We need 1,600 gripper jaws a year. Datum is the pivot axis, with the jaw parallel to the stroke.

The jaw turns on a 4.97 mm pin between cheeks 14 mm apart; the pin has a groove 3 mm wide at mid length for locking. A 4.98 mm cross pin moves on a line 11.25 mm to the side, from 12.3 mm behind the pivot to 11.7 mm ahead. That stroke must swing the jaw from 3° past parallel to 90° open. On closing, a damper lets the pin run on by up to 0.8 mm. Each jaw gets 89 N of pull and must give 2 N m near parallel; at 8 bar the pin presses with up to 290 N.

An identical jaw, turned half round about the stroke line, shares the gap, with a rod head 6 mm thick in the middle. The head is 9 mm wide and reaches from 3.7 mm behind the cross pin's axis to 5.3 mm ahead. The fork's floor is 17 mm behind the pivot. When open, stay within 17.5 mm ahead of it.

Fingers fit the outer face with two M4 screws 10 mm apart and 6 mm sleeves, and may pull with 220 N. Greased, dry surroundings.

The moment sets the slot's shape. 2 N m from 89 N needs at least 22.5 mm of stroke per radian, and friction asks for more. The slot starts 14° off the line to the pivot, bends on an 11 mm radius and ends in a short straight. Near parallel it takes 34 mm per radian: 3.0 N m before friction.

The pin slides under a narrow line contact, so I choose 450 HB wear steel. It is milled in that state, slot and pivot bore in one set-up, because a later quench could distort the 5.03 mm slot.

The slot sits in a plate 3.85 mm thick on one side, 0.1 mm clear of the rod head. The lobe is stepped 0.3 mm short of the middle, so two jaws pass with 0.6 mm between them. Ground sides, 13.9 mm apart, guide the jaw in the fork.

The arm is 6.5 mm thick, threaded right through for the M4 screws. An M2.5 set screw from the outer face locks the pivot.

The part in build123d (millimetres):

```python
"""Jaw."""

from math import atan2, cos, degrees, hypot, radians, sin, sqrt, tan
from build123d import *

DRILL_POINT = 140
HOLE_LEAD = 0.2
LEAD = 0.3
EDGE_BREAK = 0.2
SEAT_DEPTH = 2.5
FORK_W = 14
PIVOT_X = 11.25
PIVOT_D = 5
JAW_W = FORK_W - 0.1
ARM_LENGTH, ARM_OUTER, ARM_INNER, ARM_FILLET, TIP_R = 29.5, -5.75, 0.75, 5, 0.4
LOBE_TOP, PRONG_R, PRONG_ANGLE, PRONG_TIP_R = 16.5, 18.2, 150, 0.25
PRONG_NOSE = (-12, 14.2)  # draws the upper prong out, so that its flank bears the pin while the jaw runs on against the damper
LOBE_BACK = [(8, ARM_INNER), (5.5, 12), (1, LOBE_TOP)]
LOBE_BELLY, BELLY_FILLET = [(-13.5, 5.5), (-5, 1.5), (-4.5, -3.5), (-2.5, ARM_OUTER)], 5
RIB_Z, PLATE_Z = -0.3, -3.1  # the rib clears the other jaw, the slotted plate clears the rod's head
HUB_EDGE, HUB_R, HUB_FILLET = [(-12, -6.7), (-1, 4.3), (16, 4.3)], 3, 2
RIB_EDGE, RIB_R, RIB_FILLET = [(-9.5, -2.5), (-1.5, 5.5), (3.5, 5.5), (-2, 19)], 2.6, 0.5
SLOT_R, SLOT_LEAN, SLOT_BEND, SLOT_RUN, SLOT_OVERRUN = 11, 14, 22, 2.9, 25  # 34 mm of stroke a radian from -3 to 6 degrees
SLOT_W = 5.03  # hard-milled in one set-up with the pivot bore; 0.05 on the pin
FINGER_HOLES, FINGER_M, FINGER_SEAT = (15.5, 25.5), 4, 6  # seats H7, for centring sleeves 6 x 5.35
LOCK_M = 2.5
DRIVE_PIN_D = 4.98
PIN_BELOW = 12.3
JAW_CLOSED = -3


def polar(r, angle):
    return Vector(r * cos(radians(angle)), r * sin(radians(angle)))


MOUTH_R = hypot(PIVOT_X, PIN_BELOW)
JAW_PLAY = degrees((SLOT_W - DRIVE_PIN_D) / 2 / MOUTH_R)
MOUTH_ANGLE = JAW_CLOSED - JAW_PLAY + degrees(atan2(PIVOT_X, -PIN_BELOW))
SLOT_HEADING = MOUTH_ANGLE - 180 + SLOT_LEAN
SLOT_CENTRE = polar(MOUTH_R, MOUTH_ANGLE) + polar(SLOT_R, SLOT_HEADING + 90)


def turned(*points):
    """A solid of revolution about Z through (radius, z) points."""
    with BuildPart() as solid:
        with BuildSketch(Plane.XZ):
            with BuildLine():
                Polyline(*points, close=True)
            make_face()
        revolve(axis=Axis.Z)
    return solid.part


def drilling(*steps, lead=HOLE_LEAD, point=DRILL_POINT):
    """The room of a stepped hole down -Z: (diameter, depth) from the mouth, with a lead-in and the drill's point."""
    r = steps[0][0] / 2
    points = [(0, 0), (r + lead, 0), (r, -lead)] if lead else [(0, 0), (r, 0)]
    for (d, depth), (next_d, _) in zip(steps, steps[1:]):
        points += [(d / 2, -depth), (next_d / 2, -depth)]
    d, depth = steps[-1]
    return turned(*points, (d / 2, -depth), (0, -depth - d / 2 / tan(radians(point / 2))))


def cam_slot():
    """The slot that the drive pin runs in: an arc from the open mouth, then a short straight."""
    with BuildSketch() as slot:
        with BuildLine():
            bend = CenterArc(SLOT_CENTRE, SLOT_R, SLOT_HEADING - 90 - SLOT_OVERRUN, SLOT_OVERRUN + SLOT_BEND)
            centre = Wire([bend.edge(), PolarLine(bend @ 1, SLOT_RUN, SLOT_HEADING + SLOT_BEND).edge()])
        SlotArc(centre, SLOT_W)
    return slot.sketch


def jaw_outline():
    """The jaw's side before the slot is cut."""
    upper_prong, lower_prong = (-sqrt(PRONG_R**2 - LOBE_TOP**2), LOBE_TOP), polar(PRONG_R, PRONG_ANGLE)
    with BuildSketch() as outline:
        with BuildLine():
            Polyline(lower_prong, *LOBE_BELLY, (ARM_LENGTH, ARM_OUTER), (ARM_LENGTH, ARM_INNER), *LOBE_BACK, upper_prong, PRONG_NOSE)
            RadiusArc(PRONG_NOSE, lower_prong, -PRONG_R)
        make_face()
        fillet(outline.vertices().sort_by_distance(LOBE_BACK[0])[0], ARM_FILLET)
        fillet(outline.vertices().sort_by_distance(LOBE_BELLY[1])[0], BELLY_FILLET)
        fillet(outline.vertices().group_by(Axis.X)[-1], TIP_R)
    return outline.sketch


def jaw_profile():
    with BuildSketch() as profile:
        add(jaw_outline())
        rim, corners = profile.wire(), profile.vertices()
        add(cam_slot(), mode=Mode.SUBTRACT)
        mouth = [v for v in profile.vertices() if rim.distance_to(v) < 0.01 and all(v.distance_to(c) > 0.01 for c in corners)]
        fillet(mouth, PRONG_TIP_R)
    return profile.sketch


def hub_edge():
    with BuildLine() as edge:
        FilletPolyline(*HUB_EDGE, radius=HUB_R)
    return edge.wire()


def rib_edge():
    with BuildLine() as edge:
        FilletPolyline(*RIB_EDGE, radius=(RIB_FILLET, RIB_R))
    return edge.wire()


far = 2 * PRONG_R
with BuildPart() as jaw:
    with BuildSketch():
        add(jaw_profile())
    extrude(amount=JAW_W / 2, both=True)
    chamfer(jaw.edges().filter_by(Plane.XY), EDGE_BREAK)

    # Half of the lobe's width goes, so that the two jaws pass each other
    with BuildPart(mode=Mode.SUBTRACT) as step:
        with BuildSketch(Plane.XY.offset(RIB_Z)):
            with BuildLine():
                add(hub_edge())
                Polyline(HUB_EDGE[-1], (HUB_EDGE[-1][0], far), (-far, far), (-far, HUB_EDGE[0][1]), HUB_EDGE[0])
            make_face()
        extrude(amount=JAW_W, dir=(0, 0, 1))
        fillet(step.edges().group_by(Axis.Z)[0], HUB_FILLET)

    # Room for the rod's head beside the slotted plate
    with BuildPart(mode=Mode.SUBTRACT) as pocket:
        with BuildSketch(Plane.XY.offset(PLATE_Z)):
            with BuildLine():
                add(rib_edge())
                Polyline(RIB_EDGE[-1], (-far, RIB_EDGE[-1][1]), (-far, RIB_EDGE[0][1]), RIB_EDGE[0])
            make_face()
        extrude(amount=JAW_W, dir=(0, 0, 1))
        fillet(pocket.edges().group_by(Axis.Z)[0], RIB_FILLET)

    # Pivot bore with its set screw, and the finger connection on the outer face
    with Locations(Plane.XY.offset(JAW_W / 2), Plane.YX.offset(JAW_W / 2)):
        add(drilling((PIVOT_D, JAW_W / 2), lead=LEAD, point=180), mode=Mode.SUBTRACT)
    with Locations(Plane.XZ.offset(-ARM_OUTER)):
        add(drilling((LOCK_M, -ARM_OUTER), point=180), mode=Mode.SUBTRACT)
        with Locations(*[(x, 0) for x in FINGER_HOLES]):
            add(drilling((FINGER_SEAT, SEAT_DEPTH), (FINGER_M, ARM_INNER - ARM_OUTER), point=180), mode=Mode.SUBTRACT)

result = jaw.part
```
